This is the body of a drawer that opens to both sides of a cabinet and carries steel workpieces on a plastic tray.

Datum: drawer centre, level with the tops of its slides; x across, y along the travel, z up.

- Slides: faces 566 mm apart, M6 screws at y = 0 and ±300, z = −25.
- Latch bars slide up and down outside both flanks on M6 shoulder screws at y = 0 and ±342, z = 33.
- Two 12 mm shafts turn in the drawer along y, at x = ±262, z = 41, and stand out at both ends. Levers on them start at y = ±369.
- Tray: 540 × 665 mm, four M6 screws from above at x = ±250, y = ±312.
- The drawer below passes at z = −75.
- Load: 100 kg, spread over the tray.
- Oily workshop air.
- 1,200 a year.

One laser-cut sheet of 3 mm S235, bent up on four sides, gives floor and walls without welding. It is powder coated against the oily air. The coat takes 0.12 to 0.2 mm off a hole's diameter, enough to stop the guide screws in their 6 mm holes and to bind the shafts, so the holes for guide screws, shafts and pressed-in nuts are plugged while it is coated.

The pan is 566 mm wide to meet the slides and 736 mm long, 1 mm short of the levers at each end. The floor lies at z = −47, well above the drawer below. The walls rise to z = 54, so they hold the slide screws, the guide screws and the shafts.

For the floor, 100 kg over 560 × 730 mm is 0.0024 N/mm². As a plate supported at its edges it sees 0.069 × 0.0024 × 560² = 52 N·mm per mm, or 35 MPa at 3 mm.

The shafts run straight in 12.2 mm holes. Pressed-in nuts in 8.7 mm holes take the tray screws from above. The corners stay open, which leaves the four bends free of each other. Each flank also has four 13 mm holes.

The part in CadQuery (millimetres):

```python
"""Drawer pan."""

import cadquery as cq

CLEAR = {3: 3.4, 4: 4.5, 5: 5.5, 6: 6.6, 8: 9, 10: 11}
CLINCH_HOLE = 8.7
BAY = (446, 1066)
SLIDE_H = 50
SLIDE_W = 26
SLIDE_SCREWS = (-300, 0, 300)
SHIM_T = 1
LOCK_Y = 342
PAN_HALF, PAN_END, PAN_BOTTOM, PAN_TOP, PAN_T = (BAY[1] - BAY[0]) / 2 - SLIDE_W - SHIM_T, 368, -47, 54, 3
GUIDE_Z = 33
GUIDES = [(y, GUIDE_Z) for y in (-LOCK_Y, 0, LOCK_Y)]
PAN_HOLES = [(side * y, z) for side in (-1, 1) for y, z in ((260, 6.5), (285, -3.5))]
BALANCE_AT = (262, 41)
BALANCE_HOLE = 12.2
BALANCE_HOLES = [(side * BALANCE_AT[0], BALANCE_AT[1]) for side in (1, -1)]
TRAY_SCREWS = [(x, y) for x in (-250, 250) for y in (-312, 312)]


def fold(plane, half, length):
    """A sheet bent up at both sides, half wide and length long to each side of the middle."""
    t = PAN_T
    return (
        cq.Workplane(plane)
        .moveTo(-half, PAN_TOP)
        .lineTo(-half, PAN_BOTTOM + 2 * t)
        .tangentArcPoint((2 * t, -2 * t))
        .lineTo(half - 2 * t, PAN_BOTTOM)
        .tangentArcPoint((2 * t, 2 * t))
        .lineTo(half, PAN_TOP)
        .lineTo(half - t, PAN_TOP)
        .lineTo(half - t, PAN_BOTTOM + 2 * t)
        .tangentArcPoint((-t, -t))
        .lineTo(-half + 2 * t, PAN_BOTTOM + t)
        .tangentArcPoint((-t, t))
        .lineTo(-half + t, PAN_TOP)
        .close()
        .extrude(length, both=True)
    )


def rounds(plane, d, length, points):
    return cq.Workplane(plane).pushPoints(points).circle(d / 2).extrude(length, both=True)


side, end = PAN_END - 3 * PAN_T, PAN_HALF - 3 * PAN_T
pan = (
    fold("XZ", PAN_HALF, side)
    .union(fold("YZ", PAN_END, end))
    .cut(rounds("YZ", CLEAR[6], PAN_HALF + 1, [(y, -SLIDE_H / 2) for y in SLIDE_SCREWS]))
    .cut(rounds("YZ", 6, PAN_HALF + 1, GUIDES))
    .cut(rounds("YZ", 13, PAN_HALF + 1, PAN_HOLES))
    .cut(rounds("XZ", BALANCE_HOLE, PAN_END + 1, BALANCE_HOLES))
    .cut(rounds("XY", CLINCH_HOLE, -PAN_BOTTOM + 1, TRAY_SCREWS))
)

result = pan
```
